A gear in a servo turns directly above the motor's pinion, and its lower bush needs a support there. Origin: motor axis, on the support's seat; z up, in mm.

- Seat: a slot 14 x 4 with round ends along y, widened to 8 across in the middle.
- Two M1.6 screws at y ±5 pass through into the motor. Their heads are 1.3 high.
- Bush: 3.5 mm seat, 1.7 long, its flange resting at z 5.6. Side load is about 30 N.
- Motor pinion: 3.24 across, up to z 2.35.
- It drives a wheel of radius 7.19, with its axis at x 8.25, between z 1.1 and 2.2.
- The supported gear turns round the outside. It is hollow, 7 across inside, and its rim starts at z 2.55.
- The bush must stay on the motor axis within a few hundredths.
- One per servo, 1,500 a year.

The support has to stand inside one gear and around another, so it becomes a small tower on a flat foot. It is milled from 7075-T6, for strength in thin walls. Tower, foot and bush seat are cut in one clamping, which keeps the bush true to the foot.

The tower is 6.6 mm across and leaves 0.2 mm to the gear turning round it. A room 4.4 mm wide and 2.55 mm high covers the pinion, with a 1.1 mm wall. A window of 7.45 mm radius lets the driven wheel in with 0.26 mm to spare.

The foot fits its slot with 0.02 mm play, which places the bush. It is 1 mm thick, so the screw heads end at z 2.3, under the turning rim. The same two screws hold bridge and motor. Fillets of 2.1 mm join foot and tower.

The model, in OpenSCAD:

```openscad
// Bridge. Holds the second pinion's lower bush over the motor pinion; the first wheel reaches in through its window.

$fn = 96;
eps = 0.01;

// Gears: [module, teeth]
MOTOR_PINION = [0.3, 8];
FIRST_WHEEL = [0.3, 47];
THIRD_PINION = [0.4, 10];
OUTPUT_WHEEL = [0.4, 42];

function pitch_r(gear) = gear[0] * gear[1] / 2;

OUTPUT_X = 10.2;
MIDDLE_X = OUTPUT_X - pitch_r(OUTPUT_WHEEL) - pitch_r(THIRD_PINION);
MOTOR_X = MIDDLE_X - pitch_r(FIRST_WHEEL) - pitch_r(MOTOR_PINION);
LEAD_IN = 0.3;
FINE_LEAD_IN = 0.15;
SMALL_CLEAR_D = 1.8;
MOTOR_SCREW_PITCH = 10;
SMALL_BUSH = [2, 3.5];
BRIDGE_D = 6.6;
BRIDGE_H = 5.6;
BRIDGE_ROOM_D = 4.4;
BRIDGE_ROOM_H = 2.55;
FOOT_L = 14;
FOOT_W = 4;
FOOT_T = 1;
FOOT_PLAY = 0.02;
FOOT_FILLET = 2.1;
BRIDGE_WINDOW_R = 7.45;

module foot_outline() {
    width = FOOT_W - FOOT_PLAY;

    hull()
        for (side = [-1, 1])
            translate([0, side * (FOOT_L - FOOT_W) / 2])
                circle(d = width);

    // Fillets between the foot's sides and the barrel
    x = width / 2 + FOOT_FILLET;
    y = sqrt(pow(BRIDGE_D / 2 + FOOT_FILLET, 2) - x * x);
    for (sx = [-1, 1], sy = [-1, 1])
        scale([sx, sy])
            difference() {
                polygon([[0, 0], [x, y], [0, y]]);
                translate([x, y])
                    circle(FOOT_FILLET);
            }
}

module barrel() {
    r = BRIDGE_D / 2;
    rotate_extrude()
        polygon([
            [0, 0],
            [r, 0],
            [r, BRIDGE_H - LEAD_IN],
            [r - LEAD_IN, BRIDGE_H],
            [0, BRIDGE_H]
        ]);
}

module room() {
    translate([0, 0, -eps])
        linear_extrude(BRIDGE_ROOM_H + eps) {
            circle(d = BRIDGE_ROOM_D);
            translate([MIDDLE_X - MOTOR_X, 0])
                circle(BRIDGE_WINDOW_R, $fn = 192);
        }
}

module bush_hole() {
    r = SMALL_BUSH[1] / 2;
    translate([0, 0, -eps])
        cylinder(r = r, h = BRIDGE_H + 2 * eps);
    translate([0, 0, BRIDGE_H - FINE_LEAD_IN])
        cylinder(r1 = r, r2 = r + FINE_LEAD_IN + eps, h = FINE_LEAD_IN + eps);
}

difference() {
    union() {
        linear_extrude(FOOT_T)
            foot_outline();
        barrel();
    }
    room();
    bush_hole();
    for (side = [-1, 1])
        translate([0, side * MOTOR_SCREW_PITCH / 2, -eps])
            cylinder(d = SMALL_CLEAR_D, h = FOOT_T + 2 * eps);
}
```
